In a small relay this frame leads the flux from the coil's core to a rocking armature, and holds the magnet in the base. Sizes are from the edge on which the armature rocks.

- Armature: 12.1 mm wide at the edge; it must stay in place sideways, and when a shock lifts it 0.5 mm.
- Core: 4.5 mm thick with an 8 mm pole, axis 9.1 mm toward the socket, shoulder 14.3 mm below the edge, with a 3 mm tail to rivet.
- Base: a socket 7.92 x 1.48 mm, 3.6 mm deep, mouth 20.7 mm toward the socket, centre 15.05 mm below. Behind it is staking room, 10 x 2.1 mm. Guides beside the foot stand 11.1 mm apart.
- Return spring: 2.4 N, 3.1 mm outside the edge, lower hook 9.4 mm below it. Its pull must be adjustable.
- Two 1.9 mm leads pass 8.3 mm from the middle, 7.6 mm below the edge.
- 2,000,000 a year.

The flux has to turn a corner from core to armature, so I bend an L from 1.5 mm soft steel. It is stamped, then annealed for its magnetic properties and nickel plated.

The spring needs an anchor that can be adjusted. A tongue bent out of the leg costs no extra part, and bending it further trims the pull. At its root the stress is only 2.4 x 3.85 / (2.2 x 1.5² / 6) = 11 MPa, so it stays where it is set. A waist of 1.5 mm locates the hook.

The tongue leaves a window 5.2 mm wide. I therefore widen the leg to 14.4 mm beside it, which keeps 9.2 x 1.5 = 13.8 mm² of iron over most of the window's height. The narrowest place is at the window's lower corners, where the leg has only begun to widen: 2 x 3.47 x 1.5 = 10.4 mm², against the core's 15.9 mm². So the leg saturates first, at about two thirds of the flux that the core could carry. That is still enough to pull in. Against the spring the core must pull with 2.4 x 3.1 / 9.1 = 0.82 N, and over its 50.3 mm² pole that takes √(2 x 1.257·10⁻⁶ x 50.3·10⁻⁶ x 0.82) = 10.2 µWb, or 1.0 T in the narrowest place. Annealed soft steel carries 1.5 T, which leaves half as much again for stray flux. An 11 mm leg would keep 8.7 mm². The leads stop it from growing wider than 14.4 mm.

At the top, two ears 0.95 mm high leave the armature 0.15 mm each side. The foot ends in an 8 mm tongue, pressed into the base and spread 0.6 mm each side behind it.

The part in FreeCAD (millimetres):

```python
"""Yoke. The edge on which the armature rocks lies at y = 9.3, z = 17.8; y runs toward the socket, z up, and x = 0 is the middle."""

import math

import FreeCAD as App
import Part
from FreeCAD import Vector

SEAT_Y = 30
YOKE_T, YOKE_R, YOKE_Z, FOOT_W = 1.5, 1.2, 2, 11
HINGE_Y = 9.3
HINGE_Z = 17.8
EAR_X = 6.2
EAR_H = 0.95
YOKE_W = 16
TONGUE_W, TONGUE_L, SOCKET_L, SPREAD, LEG_W = 8, 4.7, 3.6, 0.6, 14.4  # the tongue is staked behind the base
COIL_Y = 18.4
CORE_HOLE = 3.1
BOBBIN_Z = YOKE_Z + YOKE_T
SPRING_ARM = 3.1
ANCHOR_Z, ANCHOR_L, ANCHOR_W, NECK = 8.4, 4.7, 2.2, 1.5
KNEE_Z = BOBBIN_Z + YOKE_R
ROOT_Z = ANCHOR_Z - YOKE_R
WINDOW_X, WINDOW_Z = ANCHOR_W / 2 + 1.5, (ROOT_Z - 0.8, 15)


def across(y):
    """The plane at y that faces away from the socket."""
    return App.Placement(Vector(0, y, 0), App.Rotation(Vector(1, 0, 0), 90))


def profile(corners):
    """A face from its corners, (x, y) or (x, y, radius)."""
    points = [Vector(c[0], c[1], 0) for c in corners]
    edges, start, last = [], None, None
    for i, corner in enumerate(corners):
        p = points[i]
        first = end = p
        arc = None
        if len(corner) == 3:
            r = corner[2]
            a = (points[i - 1] - p).normalize()
            b = (points[(i + 1) % len(points)] - p).normalize()
            half = a.getAngle(b) / 2
            first = p + a * (r / math.tan(half))
            end = p + b * (r / math.tan(half))
            middle = p + (a + b).normalize() * (r / math.sin(half) - r)
            arc = Part.Arc(first, middle, end).toShape()
        if last is None:
            start = first
        else:
            edges.append(Part.LineSegment(last, first).toShape())
        if arc:
            edges.append(arc)
        last = end
    edges.append(Part.LineSegment(last, start).toShape())
    return Part.Face(Part.Wire(edges))


def span(x0, x1, y0, y1, *radius):
    return profile([(x0, y0, *radius), (x1, y0, *radius), (x1, y1, *radius), (x0, y1, *radius)])


def flipped(corners):
    return [(-x, *rest) for x, *rest in reversed(corners)]


def both(half):
    return half + flipped(half)


HOOK_TAB = [(ANCHOR_W / 2, -ANCHOR_L, 0.4), (ANCHOR_W / 2, -SPRING_ARM - 0.7), (NECK / 2, -SPRING_ARM - 0.5, 0.4),
            (NECK / 2, -SPRING_ARM + 0.5, 0.4), (ANCHOR_W / 2, -SPRING_ARM + 0.7)]
YOKE_FOOT = [(TONGUE_W / 2, SEAT_Y + TONGUE_L, 0.6), (TONGUE_W / 2, SEAT_Y), (FOOT_W / 2, SEAT_Y, 0.5)]
YOKE_LEG = [(FOOT_W / 2, 5.1, 0.8), (LEG_W / 2, 6.5, 0.8), (LEG_W / 2, 14.5, 0.8), (YOKE_W / 2, 15.5, 0.8),
            (YOKE_W / 2, HINGE_Z + EAR_H, 0.3), (EAR_X, HINGE_Z + EAR_H, 0.3), (EAR_X, HINGE_Z)]
staked = True

inner, x, seat, end = HINGE_Y + YOKE_T, TONGUE_W / 2, SEAT_Y + SOCKET_L, SEAT_Y + TONGUE_L
spread = [(x - 1.7, end), (x - 1, end - 0.8), (x - 0.3, end), (x, end), (x + SPREAD, seat + 0.5), (x + SPREAD, seat), (x, seat)]
foot = spread + YOKE_FOOT[1:] if staked else YOKE_FOOT
thickness = Vector(0, 0, YOKE_T)

# leg, with the window that the anchor is bent out of
leg = profile(both([(FOOT_W / 2, KNEE_Z)] + YOKE_LEG)).extrude(thickness)
leg = leg.cut(span(-WINDOW_X, WINDOW_X, *WINDOW_Z, 0.6).extrude(thickness))
leg = leg.fuse(span(-ANCHOR_W / 2, ANCHOR_W / 2, KNEE_Z, ROOT_Z).extrude(thickness))
leg = leg.transformed(across(inner).toMatrix())

bends = []
for width, y, z in (FOOT_W, inner + YOKE_R, KNEE_Z), (ANCHOR_W, HINGE_Y - YOKE_R, ROOT_Z):  # bends
    section = span(-width / 2, width / 2, HINGE_Y, inner).translated(Vector(0, 0, z))
    bends.append(section.revolve(Vector(0, y, z), Vector(1, 0, 0), 90))

# foot
base = profile(both(foot + [(FOOT_W / 2, inner + YOKE_R)])).extrude(thickness)
base = base.cut(Part.makeCylinder(CORE_HOLE / 2, YOKE_T + 2, Vector(0, COIL_Y, -1)))
base = base.translated(Vector(0, 0, YOKE_Z))

# spring anchor
anchor = profile(both(HOOK_TAB + [(ANCHOR_W / 2, -YOKE_R)])).extrude(thickness)
anchor = anchor.translated(Vector(0, HINGE_Y, ANCHOR_Z))

result = leg.multiFuse(bends + [base, anchor]).removeSplitter()
Part.show(result)
```
